The end frame of a carton trolley is an open hoop, and its legs are 25 mm tubes with axes 345 mm apart. Cartons as narrow as 200 mm must not slide out between them. Your part closes that gap in the middle.

Measure down from the axis of the hoop's top, a level 25 mm tube that your part meets at mid-width. A socket below has a 25.6 mm bore, its mouth at 1,025.5 and its open lower end at 1,075.5. A soft cap with a 3 mm thick head goes on your part's foot and should end level with the socket's lower end. The frame is lifted out of its sockets for shipping.

Only cartons lean on it; the legs take the handle's push. There are two on each trolley, so 4,000 a year.

One bar in the middle is enough: a 25 mm tube leaves 147.5 mm to each leg, less than the narrowest carton. The same diameter also fits the socket. The legs can carry the whole push, so a 1.2 mm wall in S355-grade steel tube will do and saves weight.

The foot ends 1,072.5 mm below the hoop's axis, which leaves 3 mm for the cap's head and puts 47 mm of tube in the socket.

The tube is sawn, then its top is coped with a 25 mm hole saw to sit against the hoop for welding. A full cope between equal tubes would end in two feather edges that burn away under the torch. I therefore cut the tube off 6 mm short of the hoop's axis, which leaves blunt tips.

CAD program (FreeCAD, mm):

```python
"""Upright. The origin lies on the axis of the hoop's top, to which it is coped; +X points down to the foot."""

import FreeCAD as App
import Part
from FreeCAD import Vector

HEIGHT = 1300
DECK_T = 18
DECK_TOP = 280
RAIL_TOP = DECK_TOP - DECK_T
TUBE_D = 25
UPRIGHT_T = 1.2
MIDDLE_SOCKET_L = 50
HOOP_Z = HEIGHT - TUBE_D / 2
CAP_T = 3
UPRIGHT_L = HOOP_Z - (RAIL_TOP - MIDDLE_SOCKET_L + CAP_T)
COPE_BACK = 6  # a coped end stops this far from the other tube's axis, so that its tips are blunt

X = Vector(1, 0, 0)
Z = Vector(0, 0, 1)

# turned so that its seam faces away from the upright
hoop = Part.makeCylinder(TUBE_D / 2, 2 * TUBE_D, Vector(0, 0, -TUBE_D), Z).rotated(Vector(0, 0, 0), Z, 180)

start = Vector(COPE_BACK, 0, 0)
outer = Part.makeCylinder(TUBE_D / 2, UPRIGHT_L - COPE_BACK, start, X)
bore = Part.makeCylinder(TUBE_D / 2 - UPRIGHT_T, UPRIGHT_L - COPE_BACK, start, X)
upright = outer.cut(bore).cut(hoop)

result = upright
Part.show(result)
```
